A wheeled robot has a steel base plate with a notch at each side for its drive wheel. Outside the wheel, nothing backs the thin plastic skirt when someone kicks it. This part closes the notch.

Datum: on the floor, midway between the wheels; x sideways, y aft.

- It lies against the plate's underside, 75 mm up, and shares the M6 screws at x 196, y ±106.
- The plate's edge is a curve from (0, −223) through (260, 2) to (0, 240), with Bézier handles (156, −223), (260, −128), (260, 132) and (208, 240). The part stays just inside it.
- The tyre is 170 mm across, its axle 85 mm up, and spans x 177.5 to 222.5. The hub's rim reaches x 225, its 56 mm boss x 234. The wheel moves 10 mm up and down and 5 mm fore and aft.
- Kick: 200 N inward at mid-length.
- 400 a year, for left and right.

The rail is a flat bridge between two screws 212 mm apart, loaded in its own plane. A laser-cut blank of 4 mm mild steel does that without a bend. Powder coating protects it near the floor.

The outer edge repeats the base plate's curve, 1 mm inside it. The inner edge has two steps. Round the tyre it stands at x 229, 4 mm from the hub's rim, and the opening is 184 mm long. The tyre needs 85 mm each way plus 5 mm of movement, so 2 mm stay free at each end. Round the hub's boss the edge steps out to x 246, which leaves 12 mm.

That second step makes the weakest section, 13 mm wide. A 200 N kick there gives 200 × 212 / 4 = 10,600 N mm. Divided by 4 × 13² / 6 = 113 mm³, that is 94 MPa, well under the steel's 235 MPa.

Being flat, the piece serves the other side when turned over.

The part in build123d (millimetres):

```python
"""Side rail. It bridges the base plate's notch outside the wheel, and backs the skirt's flank against kicks. Here z = 0 is its underside, 71 mm above the floor."""

import math
from build123d import *

def sin(degrees):
    return math.sin(math.radians(degrees))


def pairs(*points):
    """Each point and its mirror image across x = 0."""
    return [(side * x, *rest) for x, *rest in points for side in SIDES]


SIDES = (1, -1)  # left, right
CLEAR = {3: 3.4, 4: 4.5, 5: 5.5, 6: 6.6, 8: 9}  # clearance holes
FULL = 0.6  # fullness of the base's oval
PLATE = (260, -223, 2, 240, 130, 0.6, 0.8)
RAIL_T, RAIL_INSET, RAIL_X, RAIL_L, RAIL_NOTCHES = 4, 1, 184, 236, ((229, 184), (246, 72))  # inner edge and length round the tyre and round the hub
POSTS = pairs((196, -106), (196, 106), (125, 160))


def quarters(half, front, mid, back, flank, full, back_full=FULL, draft=0):
    """The left half of a plan outline, from the front to the back."""
    return [
        Edge.make_bezier((0, front), (full * half, front), (half - flank * sin(draft), mid - flank), (half, mid)),
        Edge.make_bezier((half, mid), (half + flank * sin(draft), mid + flank), (back_full * half, back), (0, back)),
    ]


def plan(*row):
    left = quarters(*row)
    return Face(Wire(left + [edge.mirror(Plane.YZ) for edge in left]))


outline = plan(*PLATE)
with BuildPart() as rail:
    with BuildSketch():
        add(outline)
        offset(amount=-RAIL_INSET)
        with Locations((RAIL_X + 100, 0)):
            RectangleRounded(200, RAIL_L, 6, mode=Mode.INTERSECT)
        for inner, length in RAIL_NOTCHES:
            RectangleRounded(2 * inner, length, 12, mode=Mode.SUBTRACT)
        with Locations(*POSTS):
            Circle(CLEAR[6] / 2, mode=Mode.SUBTRACT)
    extrude(amount=RAIL_T, dir=(0, 0, 1))

result = rail.part
```
